Students set a microscope's brightness with a fingertip on this wheel, which turns a potentiometer through 270° and works its mains switch at up to 35 N mm. From the potentiometer's mounting face, its 6 mm shaft ends at 26 mm and has a flat, 1.5 mm off the axis, from 9 mm to the end; the wheel rises through a slot between 20.6 and 30 mm from that face, 53 mm long in the deck 2.5 mm above the axis and 44 mm long in the hand rest's surface 16.5 mm above it, while the shaft side passes a wall opening 14 mm wide that reaches 8 mm above the axis, and the bottom plate lies 28 mm below. It is wiped with 70% ethanol in rooms at 10 to 40 °C, and 4,000 are made a year.

A finger has to reach the rim from above, while the shaft lies 16.5 mm below the hand rest. A diameter of 50 mm lets the wheel stand 25 - 16.5 = 8.5 mm proud and still clears the bottom plate by 3 mm. At that radius the switch needs only 35 / 25 = 1.4 N, and 48 flutes 0.9 mm deep give grip.

It is moulded in ABS, which forms flutes, hub and D-shaped bore in one shot. The wheel is 8 mm wide to run free in its slot, and hollow behind a 2 mm web, so that no section is thick.

The hub reaches 11 mm past the rim's open side. That puts the M3 set screw beyond the rim, where a key can reach it. The bore tapers from 6.36 to 6.05 mm so that it leaves its core; the screw presses on the shaft's flat and takes up the play this leaves at the mouth.

The part in build123d (millimetres):

```python
"""Thumbwheel. z runs along the shaft, away from the potentiometer; z = 0, the rim's open side, lies 21.3 mm from the mounting face. The shaft's flat faces +y."""

import math
from build123d import *

WHEEL_D = 50
XY = Plane.XY
XZ = Plane.XZ
FRONT = (0, -1, 0)
CUT = Mode.SUBTRACT
PITCH = {1.6: 0.35, 2: 0.4, 2.5: 0.45, 3: 0.5, 4: 0.7}


def tan(angle):
    return math.tan(math.radians(angle))


def facing(at, way, x=None):
    return Location(Plane(origin=at, z_dir=way, x_dir=x))


def outline(points):
    """A polygon; a third number rounds that corner."""
    turn = sum(a[0] * b[1] - b[0] * a[1] for a, b in zip(points, [*points[1:], points[0]]))
    with BuildSketch() as sketch:
        Polygon(*[p[:2] for p in (points if turn > 0 else points[::-1])], align=None)
        for x, y, r in [p for p in points if len(p) > 2 and p[2]]:
            fillet(sketch.vertices().sort_by_distance((x, y, 0))[0], r)
    return sketch.face()


def rect(x0, x1, y0, y1, r=0):
    return [(x0, y0, r), (x1, y0, r), (x1, y1, r), (x0, y1, r)]


def slab(shape, start, end, plane=XY, draft=0, mode=Mode.ADD):
    """Extrudes an outline between two heights over a plane; draft narrows it toward the end."""
    face = plane.offset(start) * (outline(shape) if isinstance(shape, list) else shape)
    return extrude(face if end > start else -face, abs(end - start), taper=draft, mode=mode)


def post(d, start, end, at=(0, 0), plane=XY, draft=0, mode=Mode.ADD):
    """A round boss or hole, d across at its start."""
    way_in = plane.z_dir if end > start else -plane.z_dir
    base, length = Plane(origin=plane.from_local_coords((*at, start)), z_dir=way_in), abs(end - start)
    add(Solid.make_cone(d / 2, d / 2 - length * tan(draft), length, base) if draft else Solid.make_cylinder(d / 2, length, base), mode=mode)


def flutes(count, depth, start, end):
    """Vee grooves round a grip, between two points (r, z) of its surface."""
    run = Vector(end[0] - start[0], 0, end[1] - start[1])
    vee = outline([(-depth, 0), (0.05, -depth - 0.05), (0.05, depth + 0.05)]).moved(Pos(start[0], 0, start[1]))
    with PolarLocations(0, count):
        add(Solid.extrude(vee, run), mode=CUT)


def hole(at, along, d, depth, **more):
    return {"at": tuple(at), "along": tuple(along), "d": d, "depth": depth, **more}


def tapped(at, along, size, length, **more):
    """A hole for a screw that goes in by length."""
    pitch = more.get("pitch") or PITCH[size]
    return hole(at, along, round(size - pitch, 2), round(length + 4 * pitch + 0.1, 2), tap=size, tap_depth=round(length + 2 * pitch, 2), **more)


def drill(holes):
    tools = []
    for h in holes:
        r, depth, thread, sink = h.get("ream", h["d"]) / 2, h["depth"], h.get("tap", 0) / 2, h.get("countersink", 0) / 2
        mouth = [(sink, 0.5), (sink, 0), (thread or r, (thread or r) - sink)] if sink else [(thread or r, 0.5)]
        threaded = [(thread, -h["tap_depth"]), (r, -h["tap_depth"])] if thread else []
        profile = [(0, 0.5), *mouth, *threaded, (r, -depth), (0, -depth - r / tan(h.get("angle", 118) / 2))]
        tools.append(Solid.revolve(XZ * outline(profile), 360, Axis.Z).moved(facing(h["at"], -Vector(h["along"]))))
    add(tools, mode=CUT)


WHEEL_SCREW = tapped((0, 5.5, -7), FRONT, 3, 4)


def thumbwheel_moulding():
    with BuildPart() as p:
        post(WHEEL_D, 0, 8, draft=1)
        flutes(48, 0.9, (WHEEL_D / 2 + 0.02, -1), (WHEEL_D / 2 - 0.16, 9))
        post(WHEEL_D - 5.5, 0, 6, draft=1, mode=CUT)
        post(10.5, 6, -11, draft=1)
        fillet(p.edges().filter_by_position(Axis.Z, 5.9, 6.1), 1)
        slab(outline(rect(-4, 4, -4, 1.68)) & Face(Wire.make_circle(3.18)), -11, 5, draft=0.55, mode=CUT)
    return p.part


blank = thumbwheel_moulding()
holes = [WHEEL_SCREW]

with BuildPart() as p:
    add(blank)
    drill(holes)

result = p.part
```
